- Closes the gap behind the suction mouth of a robot vacuum, so that air comes from the front and dirt is not left behind.
- Seat: a flat, upright face at the rear of the mouth, 169 long and 3 high, looking backward. Its lower edge is 3 above the floor.
- The head carrying that face can sink by about 2 on a hard floor. Only its own weight presses it down, with about 1.5 N at the face.
- Behind the face there are 5 of free room.
- Drags over tiles, joints, grit and damp patches at 0.3 m/s, and must not scratch.
- Needed: 60,000 a year.

The lip has to hang close to the floor and give way when the head sinks. A plain strip does both if it is thin enough. This one is cut from 0.3 mm NBR sheet on a steel-rule die. NBR stands the wear and the water.

It is 167 mm long, which leaves 1 mm at each end of the seat for placing it. Of its 5.4 mm height, only the upper 1.9 mm is glued to the face and 3.5 mm is free: 1 mm lies loose against the face, and 2.5 mm hangs below it.

With the head up, the edge stays 0.5 mm off the floor. When the head sinks by 2 mm, the free part has to give way by 1.5 mm. A 1 mm strip with only 2.5 mm free doesn't: with NBR at 4 MPa, it stands up to π²EI/4L² = π² × 4 × 13.9 / (4 × 2.5²) = 22 N, and the head brings 1.5 N. Even a drag of 1.5 N bends its edge back by only 0.14 mm. So the head would stand on such a strip after 0.5 mm instead of sinking by 2 mm.

At 0.3 mm thick and with 3.5 mm free, the lip gives way at π² × 4 × 0.376 / (4 × 3.5²) = 0.3 N and takes about 0.4 N when fully bent, so the head sinks all the way. Glue lower down would shorten the free part and stiffen it. It bends backward into the open room and wipes the floor.

The model, in FreeCAD:

```python
"""Scraper lip, drawn flat about its own middle: x runs along the seat, y is the lip's height and z its thickness."""

import FreeCAD as App
import Part
from FreeCAD import Vector

MOUTH_X = (-80, 89)

length = MOUTH_X[1] - MOUTH_X[0] - 2
width = 5.4  # glued on its upper 1.9 only, so that 3.5 is free to bend under the head's weight
thickness = 0.3

result = Part.makeBox(length, width, thickness, Vector(-length / 2, -width / 2, 0))
Part.show(result)
```
